- Knocks weld spatter and slag off a profile rail before they reach the seals of the guide blocks, which are 27 mm wide. One sits on each end of the saddle that holds the blocks.
- Datum: middle of the rail's top face, y = 0, z = 0.
- Rail: 12 mm wide, 8 mm high, hardened, its screw holes capped flush. Along each side runs a ball track, a V-groove 2 mm wide and 1 mm deep, its bottom at z = -2.5. The rail lies in a seat 1 mm deep in a plate whose surface is at z = -7.
- Saddle's end face: 60 mm wide, top at z = 10, M3 threads at y = ±27, z = 6.5. At one end a bar 30 mm wide hangs over the scraper, its underside at z = 10.
- The plate passes underneath, 80 mm of stroke at 30 mm/s. On it, a sensor's tip at y = 10 reaches z = -6, and screw heads at y = ±21 reach z = -4.
- 200 a year.

This is a flat profile, laser-cut from 1.52 mm sheet. Brass is softer than the hardened rail, so a scraper that is knocked against it wears itself and not the track.

The notch follows the rail's top and sides with 0.35 mm of air: close enough to catch spatter, but with no drag on the drive. In the ball tracks the air grows to 1.35 mm, so smaller beads in there get past the scraper and reach the blocks' seals: as drawn, it misses the brief there. Each side of the notch must get a pointed tooth at z = -2.5, 0.85 mm high with flanks at 45°, which keeps 0.35 mm of air to the track's flanks too. The scraper then no longer drops over the rail, but slides on from the rail's end. Two M3 screws hold the sheet flat on the saddle's end. Its top edge, at z = 9.7, stays 0.3 mm below the bar.

The lower edge follows what passes beneath. Beside the rail a tongue 27 mm wide covers the guide block's width and ends at z = -5, 1 mm above the sensor's tip. Further out the edge steps up to z = 3, which clears the screw heads by 7 mm.

CAD program (CadQuery, mm):

```python
"""Guide scraper. Knocks spatter and slag off the guide before it reaches the blocks' seals.

The rail's top face, z = 0 in the brief, is at z = -147 here; x = 0 is the saddle's end face.
"""

import cadquery as cq

SHEET = 1.52
GUIDE_W = 12
GUIDE_H = 8
BLOCK_W = 27
SLIDE_Z = -155
SADDLE_W = 60
SADDLE_TOP = -137
GUIDE_SCRAPER_Y = 27
GUIDE_SCRAPER_Z = -140.5
CLEARANCE = {2: 2.4, 3: 3.4, 4: 4.5, 5: 5.5, 6: 6.6}
SIDES = (1, -1)

half, tongue, rail, hem, foot = SADDLE_W / 2, BLOCK_W / 2, GUIDE_W / 2 + 0.35, GUIDE_SCRAPER_Z - 3.5, SLIDE_Z + 3
top = SADDLE_TOP - 0.3
notch_top = SLIDE_Z + GUIDE_H + 0.35

# The sheet, with a tongue that reaches down beside the guide
scraper = (
    cq.Workplane("YZ")
    .polyline([
        (half, top), (half, hem), (tongue, hem), (tongue, foot),
        (-tongue, foot), (-tongue, hem), (-half, hem), (-half, top),
    ])
    .close()
    .extrude(SHEET)
)
scraper = (
    scraper
    .edges(cq.selectors.BoxSelector((-1, -tongue - 0.1, hem - 0.1), (SHEET + 1, tongue + 0.1, hem + 0.1)))
    .fillet(2)
    .edges("|X and (<Y or >Y)").fillet(1)
    .edges("|X and <Z").fillet(1)
)

# Notch for the guide
notch = (
    cq.Workplane("YZ", origin=(-1, 0, foot))
    .rect(2 * rail, 2 * (notch_top - foot))
    .extrude(SHEET + 2)
)

# Clearance holes for the M3 screws
holes = (
    cq.Workplane("YZ", origin=(-1, 0, GUIDE_SCRAPER_Z))
    .pushPoints([(side * GUIDE_SCRAPER_Y, 0) for side in SIDES])
    .circle(CLEARANCE[3] / 2)
    .extrude(SHEET + 2)
)

result = scraper.cut(notch).cut(holes)
```
